- Purpose: a child lock. A thumb slides it to block a trigger in the grip of an underwater scooter, and it stays where it is put.
- Datum: X along the grip, Z toward the trigger; everything is centred across the grip.
- Thumb side: a slot 6.4 mm wide, from X 58 to X 69, in a wall from Z -14.5 to Z -12. The slider moves 5 mm toward lower X to lock.
- Trigger: its flange ends at X 44.8 in a central notch 7.6 mm wide, and reaches X 47.2 on both sides of it. Its back is at Z 5.5, and it moves toward -Z when pressed. Unlocked, it must pass freely.
- A fixed step at X 46.2, 1.4 mm thick, offers backing at Z 2.5.
- A fixed rib has its edge at Z 5.3, with notches 1 mm deep at X 75 and X 70.
- Load when locked: 70 N from the trigger.
- Sand, salt water, no grease. Two per scooter, 20,000 a year.

One piece has to slide, block and click, so it needs a springy plastic that runs dry: acetal, injection moulded. All its features lie in one outline 6 mm wide, and the mould parts at mid-width.

The tongue is 2.6 mm thick and fills the gap between flange and step with 0.4 mm of play in all. Unlocked, its tip stands at X 46, 1.2 mm clear of the end of the flange's notch and 0.8 mm clear of each side; locked, it reaches 3.8 mm under the flange. The load acts about 2.6 mm from the step: 70 x 2.6 / 6.8 = 27 MPa, well under acetal's strength.

The 0.8 mm at the sides is too little. The knob is 6 mm long and has 0.4 mm of play across its slot, so the slider can lie askew, and its tip, 20 mm away, sways 0.4 / 6 x 20 = 1.3 mm. That brings it 0.5 mm under the flange beside the notch, where it can block an unlocked trigger. The part as drawn misses this need: the first 2 mm of the tongue must be narrowed to 4 mm, which leaves 1.8 mm on each side. The step still backs the full width.

The click comes from an arm 2 mm thick and 17.5 mm long, with a nib at its end. Between the notches the nib is pushed down 0.75 mm. That takes about 4.5 N and strains the arm by 0.7%, which it can repeat for years.

The knob stands 2.4 mm proud of the wall, with a dip for the thumb. It is hollowed from inside to keep its walls even.

CAD program (CadQuery, mm):

```python
"""Lock slider. Knob, tongue and detent arm. The tongue slides behind the trigger's flange."""

import cadquery as cq

grip_deep = 14.5
grip_wall = 2.5
trigger_at = 26.5
trigger_l = 33
trigger_seat = 7
knob_at = 66
lock_w = 6
detent_at = 75

floor, top, tip, stem = grip_wall - grip_deep + 0.1, trigger_seat - 1.8, trigger_at + trigger_l / 2 + 3, knob_at - 11
profile = [
    (tip, top - 2.1), (tip + 0.5, top - 2.6), (stem, top - 2.6), (stem, floor),
    (knob_at - 3, floor), (knob_at - 3, floor - 4), (knob_at - 2, floor - 5), (knob_at, floor - 4.4),
    (knob_at + 2, floor - 5), (knob_at + 3, floor - 4), (knob_at + 3, floor),
    (detent_at + 2, floor), (detent_at + 2, floor + 2), (knob_at + 1.2, floor + 2),
    (knob_at + 1, floor - 2.2), (knob_at - 1, floor - 2.2), (knob_at - 1.2, floor + 2),
    (stem + 2.5, floor + 2), (stem + 2.5, top - 2.2), (detent_at + 2, top - 2.2), (detent_at + 2, top - 0.2),
    (detent_at + 1.5, top - 0.2), (detent_at, top + 0.85), (detent_at - 1.5, top - 0.2),
    (stem + 3.5, top - 0.2), (stem + 2.5, top), (tip + 0.5, top), (tip, top - 0.5),
]

result = cq.Workplane("XZ").polyline(profile).close().extrude(lock_w / 2, both=True)
```
